This conductor joins the return end of a plasma antenna to the capacitor that terminates it. Both terminals hang under a deck and face down, level with each other.

Take the antenna's terminal as datum. It is a hexagonal pillar, 7 mm across flats, with an M4 thread. The capacitor's terminal is 29 mm straight in front of it, 10 mm across, also with an M4 thread. The places of both may be out by a few tenths of a millimetre.

An earthed strap, 12 mm wide with round ends, lies at the same level. Its centre line runs from 24 mm right and 4 mm behind the datum to 6 mm right and 20 mm behind. Keep at least 3 mm from it.

The current is at most 14 A at 13.56 MHz, while the plasma is being struck. The capacitor's 78 Ω then puts the strap at up to 14 × 78 × 1.41 = 1,540 V peak. Yearly quantity: 80.

Two level terminals 29 apart need only a flat, straight strap, so it is laser-cut from 1 mm copper sheet with no bend. RF current runs in the skin, where a flat section has more surface than a round wire of equal area. Silver plating keeps that skin conducting well.

At 12 wide its girth is 26, and 29 of length has about 0.00093 × 29/26 = 1 milliohm. At 14 A that is 0.2 W.

More width would cost clearance. The earthed strap's centre line passes 18.9 from the antenna's terminal, so the gap is 18.9 − 6 − 6 = 6.9 mm. A strap 20 wide would leave 2.9, under the limit. The ends are round, so no corner points at the earthed metal.

The two holes are 4.5 for M4 screws, and together they take up 0.5 of error in the spacing either way.

CAD program (CadQuery, mm):

```python
"""Return strap."""

import cadquery as cq

CLEAR = {2: 2.4, 2.5: 2.9, 3: 3.4, 4: 4.5, 5: 5.5, 6: 6.6, 8: 9}  # clearance holes
WIDTH = 590
HOOD_X = 416
AXIS_X = (HOOD_X + WIDTH) / 2
ANTENNA_R = 40
ANTENNA_PITCH = 12
ANTENNA_TURNS = 5.5
ANTENNA_Y = 168
STRAP_T = 1
STRAP_W = 12
TERMINATOR_AT = (AXIS_X - ANTENNA_R, 205)

ANTENNA_L = ANTENNA_PITCH * ANTENNA_TURNS
POSTS = [(AXIS_X - ANTENNA_R, ANTENNA_Y + ANTENNA_L), (AXIS_X + ANTENNA_R, ANTENNA_Y)]  # return, feed

nodes = [POSTS[0], TERMINATOR_AT]

points = [(x - nodes[0][0], y - nodes[0][1]) for x, y in nodes]
end_y = points[1][1]

result = (
    cq.Workplane("XY")
    .center(0, end_y / 2)
    .slot2D(abs(end_y) + STRAP_W, STRAP_W, 90)
    .extrude(STRAP_T)
    .faces(">Z")
    .workplane(origin=(0, 0, 0))
    .pushPoints(points)
    .hole(CLEAR[4])
)
```
